A simulator's steering wheel stands on uprights, and this piece ties one of them to the cockpit's side rail so that it can be unbolted. Heights count from the rail's underside. The rail, 20 mm wide and 30 mm high, butts against the piece's rear face from 0 to 30 mm, and a 45 degree brace from 170 to 198 mm. In front stands the upright, 20 mm wide, with M8 through holes every 30 mm, one of them at 39 mm; nuts with 16 mm washers go on the piece's rear face. Riders haul on the wheel with 250 N fore or aft per side, 538 mm up. It is used indoors, and 1,200 are made a year.

This is a flat mounting face, so a flat bar as wide as its neighbours is enough: 20 x 6 mm in S235, 232 mm long, starting at the rail's underside.

The bolts must be far apart to resist the pull, and their washers must miss the rail and the brace. Holes at 39, 99 and 219 mm suit the upright's pitch. The lowest washer clears the rail's top by 1 mm, and the highest clears the brace by 13 mm.

Between the outer bolts, 180 mm apart, the pull puts 250 x 499 / 180 = 693 N on the top one. It acts 21 mm above the brace: 14.6 N·m on a modulus of 120 mm³, or 121 MPa.

The strip is sawn, drilled 8.5 mm in a jig, welded to rail and brace, and powder coated. The rail is welded at its sides and underside only: a bead along its top would lie under the lowest washer.

The part in FreeCAD (millimetres):

```python
"""Rail strip. X runs up from the rail's underside, and Z points to the rear."""

import FreeCAD as App
import Part
from FreeCAD import Vector

BEAM = (50, 30, 3, 4.5)
SQUARE = (20, 20, 2, 3)
TUBE = SQUARE[0]
STRIP = 6
M8_HOLE = 8.5
PIVOT_Z = 253
CHEEK_REACH = 44
SPINE_Z = PIVOT_Z + CHEEK_REACH
SPINE_LOW = SPINE_Z - BEAM[1] / 2
PITCH = 30
UPRIGHT_HOLE = 231
STRIP_TOP = 514
STRIP_BOLTS = [UPRIGHT_HOLE + k * PITCH for k in (3, 5, 9)]


def beyond(start, places):
    return [p - start for p in places]


def make_rail_strip():
    strip = Part.makeBox(STRIP_TOP - SPINE_LOW, TUBE, STRIP, Vector(0, -TUBE / 2, -STRIP / 2))
    holes = [
        Part.makeCylinder(M8_HOLE / 2, STRIP, Vector(x, 0, STRIP / 2), Vector(0, 0, -1))
        for x in beyond(SPINE_LOW, STRIP_BOLTS)
    ]
    return strip.cut(holes)


result = make_rail_strip()
Part.show(result)
```
